Behind the controls of a robot cell, this panel closes a welded sheet cabinet. It fills an opening 380 mm wide, from 140 to 1,070 mm above the floor, whose side and top edges are already rounded and end flush with it. Seen from behind the panel, with y from its middle and z from the floor, it carries an isolator (150, 850) and an air outlet (−130, 1,045), both with M22 necks; a valve on two M5 at (50 ± 12, 760); a hose clamp on two M5 at (−130 ± 19, 975); a hose guide on two M5, 38 mm apart, tilted 15° clockwise about (100, 1,050); and M6 earth studs at (160, 700) and (−160, 560). A fan blows in low at the front, so the air needs at least 4,000 mm² to leave above z = 900, through gaps no wider than 6 mm. The hall is dusty. 300 a year.

Since the neighbours bring the rounded edges, the wall can stay flat: a 380 × 930 mm blank of 1.9 mm DC01, laser-cut, welded in and powder-coated. It needs no fold and no tool of its own.

All fittings hang on holes from the same cut: 22.4 mm for the M22 necks, 5.5 mm for the M5 screws and 6 mm for the pressed earth studs.

The outlet is a field of 16 slots, 60 × 5 mm, in two columns round z = 980. Each opens 295 mm², together 4,700 mm², and 5 mm stays under the permitted gap. High up, they let out the warmest air after it has crossed the whole cabinet. Rows 12 mm apart leave 7 mm of sheet between the slots, so the field stays stiff. The slots' edges are broken by 0.3 mm, so that they don't cut anyone who brushes past.

The part in build123d (millimetres):

```python
"""Rear wall, drawn lying flat with its outer face up: x is the brief's y, and y is its z, the height above the floor."""

from typing import NamedTuple
from build123d import *

PITCH = {3: 0.5, 4: 0.7, 5: 0.8, 6: 1, 8: 1.25, 10: 1.5, 12: 1.75, 16: 2, 20: 1.5}
CLEARANCE = {3: 3.4, 4: 4.5, 5: 5.5, 6: 6.6, 8: 9, 10: 11, 12: 13.5, 16: 17.5}
EDGE_BREAK = 0.3
DECK_Z = 140
CAB_TOP = 1120
SHEET = 1.9
ROOF_WIDTH = 380
REAR_BROW = 50
PANEL_HOLE = 22.4
BLOCK_SCREW_PITCH, GUIDE_TILT, REAR_VENT = 38, -15, (-20, 980)
REAR_PARTS = {"isolator": (150, 850), "valve": (50, 760), "earth": (160, 700), "bond": (-160, 560), "outlet": (-130, 1045), "clamp": (-130, 975), "guide": (100, 1050)}  # y, z


class Bore(NamedTuple):
    """A drilled hole. depth is that of the full diameter; a blind one ends in the drill's point."""
    at: tuple
    along: tuple
    d: float
    depth: float
    tapped: bool = False
    blind: bool = False
    sink: float = 0  # countersink across
    reamed: bool = False

    core = property(lambda h: round(h.d - PITCH[h.d] + 0.01, 1) if h.tapped else h.d)
    drilled_depth = property(lambda h: h.depth + (3 * PITCH[h.d] if h.tapped and h.blind else 0))


UP = (0, 0, 1)
VALVE_SCREWS = [(REAR_PARTS["valve"][0] + y, REAR_PARTS["valve"][1]) for y in (-12, 12)]
BLOCK_HOLES = [Bore((side * BLOCK_SCREW_PITCH / 2, 0, 0), UP, 5, 10) for side in (-1, 1)]
CONDUIT_BLOCKS = [Pos(REAR_PARTS["clamp"]), Pos(REAR_PARTS["guide"]) * Rot(Z=GUIDE_TILT)]
CONDUIT_SCREWS = [at * Pos(h.at) for at in CONDUIT_BLOCKS for h in BLOCK_HOLES]

with BuildPart() as wall:
    with BuildSketch():
        with Locations((0, DECK_Z)):
            Rectangle(ROOF_WIDTH, CAB_TOP - REAR_BROW - DECK_Z, align=(Align.CENTER, Align.MIN))
        with Locations([REAR_PARTS[name] for name in ("isolator", "outlet")]):
            Circle(PANEL_HOLE / 2, mode=Mode.SUBTRACT)
        with Locations(VALVE_SCREWS + CONDUIT_SCREWS):
            Circle(CLEARANCE[5] / 2, mode=Mode.SUBTRACT)
        with Locations(REAR_PARTS["earth"], REAR_PARTS["bond"]):
            Circle(3, mode=Mode.SUBTRACT)
        with Locations(REAR_VENT), GridLocations(70, 12, 2, 8):
            SlotOverall(60, 5, mode=Mode.SUBTRACT)
    extrude(amount=SHEET)
    slots = [w for side in wall.faces().filter_by(Plane.XY) for w in side.inner_wires() if len(w.edges()) > 1]
    chamfer([e for slot in slots for e in slot.edges()], EDGE_BREAK)

result = wall.part
```
